In a robot's deburring tool this piece links a fixed carrier to a tilting tube, so that the tube can tilt 5.5° about two crossed axes. Origin at the pivot: X outer axis, Y inner axis, Z rearward.

- Carrier: thrust faces at X ±23.5; its 5 mm journals reach 4.6 mm inward. Flanged bushes, 5×7 mm with 1 mm flange and 0.2 mm shim, are pressed into this piece; end play 0.03 mm in all.
- Tube: hub 33.5 mm diameter, Z ±5. Its bush flanges run against this piece at Y ±17, on two M7×0.5 pins with 5 mm journals, screwed in here.
- Lock pin: parallel to X at Y 21.5, Z 9.2. It is 6.98 mm round, with a 25.4 mm long middle tongue 1.6 mm thick. Turned one way it blocks the tilt about X; the other way it frees it.
- Lock load: 655 N along Z.
- Room: 50 mm bore.
- Yearly need: 400.

The lock load decides the material: 655 N bends a small fork, so the ring is milled from pre-hardened 42CrMo4. The body is 46 mm across and 10 mm thick.

Two lobes reach radius 24.2 at the inner pins. They give each pin 7.2 mm of wall for pilot and thread, where the plain ring would give 6 mm. The outer flats are 44.57 mm apart, which leaves the 0.03 mm of end play after flanges and shims.

The fork's gap is 7.04 mm, a running fit of 0.06 mm on the pin. With the tongue flat there is 2.7 mm free on each side, and the fork moves 21.5 × sin 5.5° = 2.1 mm. The fork is 20 mm wide, so it fits between the pin's round ends.

Its rear prong is a 5.3 mm thick bridge on two cheeks. The gap's root has a 2.3 mm radius, cut with a bull-nose cutter. I estimate a peak of 250 MPa there, still to be tested.

The part in CadQuery (millimetres):

```python
"""Gimbal ring. Built about the pivot: X is the outer axis, Y the inner one."""

import cadquery as cq
from math import acos, asin, cos, pi, radians, sin, tan

PIVOT_Z = 12  # this and LOCK_Z are heights in the tool; only their difference, 9.2, counts here
EDGE = 0.3
TAP_ROOM = 1.6
LOCK_Z = 21.2
CARRIER_FLATS = 47
GIMBAL_D, GIMBAL_T, LOBE_R, LOBE_ANGLE, GIMBAL_FILLET = 46, 10, 24.2, 28, 3.3
WINDOW_D, WINDOW_Y, WINDOW_FILLET = 36.4, 34, 6
FORK_W, FORK_CHEEK_Y, FORK_ROOT_Y, FORK_ROOT_FILLET, FORK_TOP, FORK_GAP = 20, 7, 16.4, 2.29, 18, 7.04  # the gap is a running fit on the lockout pin
PIN_BORE = 5
PIN_THREAD = 7
PIN_PITCH = 0.5
PIN_SEAT = 2
PIVOT_BUSH_D = 7
PIVOT_FLANGE_T = 1
SHIM_T = 0.2
END_PLAY = 0.03
FLANGE_ROOM = 2 * (PIVOT_FLANGE_T + SHIM_T) + END_PLAY
GIMBAL_FLATS = CARRIER_FLATS - FLANGE_ROOM
PIN_MOUTH_D, BUSH_MOUTH_D = PIN_THREAD + 0.4, PIVOT_BUSH_D + 2 * EDGE
POINT = tan(radians(31))  # height of a 118 degree drill point for each mm of radius


def pin_seat(r, thrust_r):
    """Room of a pivot pin that enters at radius r, in a wall whose thrust face lies at thrust_r."""
    thread_end = thrust_r + PIN_SEAT + TAP_ROOM * PIN_PITCH
    drill_end = thrust_r + PIN_SEAT
    thread_r, drill_r, bore_r = PIN_THREAD / 2, (PIN_THREAD - PIN_PITCH) / 2, PIN_BORE / 2
    return (
        cq.Workplane("XY")
        .polyline([
            (0, r + 1),
            (PIN_MOUTH_D / 2 + 1, r + 1),
            (thread_r, r - (PIN_MOUTH_D - PIN_THREAD) / 2),
            (thread_r, thread_end),
            (drill_r, thread_end),
            (drill_r, drill_end),
            (bore_r, drill_end - (drill_r - bore_r) * POINT),
            (bore_r, thrust_r - 1),
            (0, thrust_r - 1),
        ])
        .close()
        .revolve(360, (0, 0), (0, 1))
    )


def gimbal_outline():
    """Round, with a flat for each outer thrust flange and a lobe for each inner pin."""
    r = GIMBAL_D / 2
    # angles from the Y axis at which the flat, the tangent and the lobe begin
    flat, tangent = asin(GIMBAL_FLATS / GIMBAL_D), radians(LOBE_ANGLE)
    lobe = tangent - acos(r / LOBE_R)

    def at(radius, angle):
        return radius * sin(angle), radius * cos(angle)

    outline = cq.Workplane("XY").moveTo(*at(r, -flat))
    for turn in (0, pi):
        outline = (
            outline
            .threePointArc(at(r, turn - (flat + tangent) / 2), at(r, turn - tangent))
            .lineTo(*at(LOBE_R, turn - lobe))
            .threePointArc(at(LOBE_R, turn), at(LOBE_R, turn + lobe))
            .lineTo(*at(r, turn + tangent))
            .threePointArc(at(r, turn + (flat + tangent) / 2), at(r, turn + flat))
            .lineTo(*at(r, turn + pi - flat))
        )
    return outline.close()


def gimbal_window():
    """A round opening between two flats, with the corners that a cutter leaves."""
    return (
        cq.Workplane("XY")
        .circle(WINDOW_D / 2)
        .extrude(FORK_TOP + 1, both=True)
        .intersect(cq.Workplane("XY").box(GIMBAL_D, WINDOW_Y, 2 * GIMBAL_D))
        .edges("|Z")
        .filter(lambda corner: abs(corner.Center().y) > 1)
        .fillet(WINDOW_FILLET)
    )


def fork():
    """An arc of the ring, notched at both ends to pass the round parts of the lockout pin."""
    cheeks = cq.Workplane("XY").box(GIMBAL_D, GIMBAL_D, 2 * GIMBAL_D).translate((0, FORK_CHEEK_Y + GIMBAL_D / 2, 0))
    notches = (
        cq.Workplane("XY", origin=(0, FORK_ROOT_Y + FORK_W / 2, 0))
        .rarray(2 * FORK_W, 1, 2, 1)
        .rect(FORK_W, FORK_W)
        .extrude(FORK_TOP + 1, both=True)
        .edges("|Z")
        .fillet(GIMBAL_FILLET)
    )
    return cq.Workplane("XY").circle(GIMBAL_D / 2).extrude(FORK_TOP).intersect(cheeks).cut(notches)


fork_gap = (
    cq.Workplane("XY")
    .box(GIMBAL_D, FORK_W, FORK_GAP)
    .edges("|X")
    .fillet(FORK_ROOT_FILLET)
    .translate((0, FORK_ROOT_Y + FORK_W / 2, LOCK_Z - PIVOT_Z))
)

ring = (
    gimbal_outline()
    .extrude(GIMBAL_T / 2, both=True)
    .union(fork())
    .cut(gimbal_window())
    .cut(fork_gap)
)

for side in (">X", "<X"):
    ring = ring.faces(side).workplane(origin=(0, 0, 0)).cskHole(PIVOT_BUSH_D, BUSH_MOUTH_D, 90, depth=8)

seat = pin_seat(LOBE_R, WINDOW_Y / 2)
ring = ring.cut(seat).cut(seat.rotate((0, 0, 0), (0, 0, 1), 180))

result = ring
```
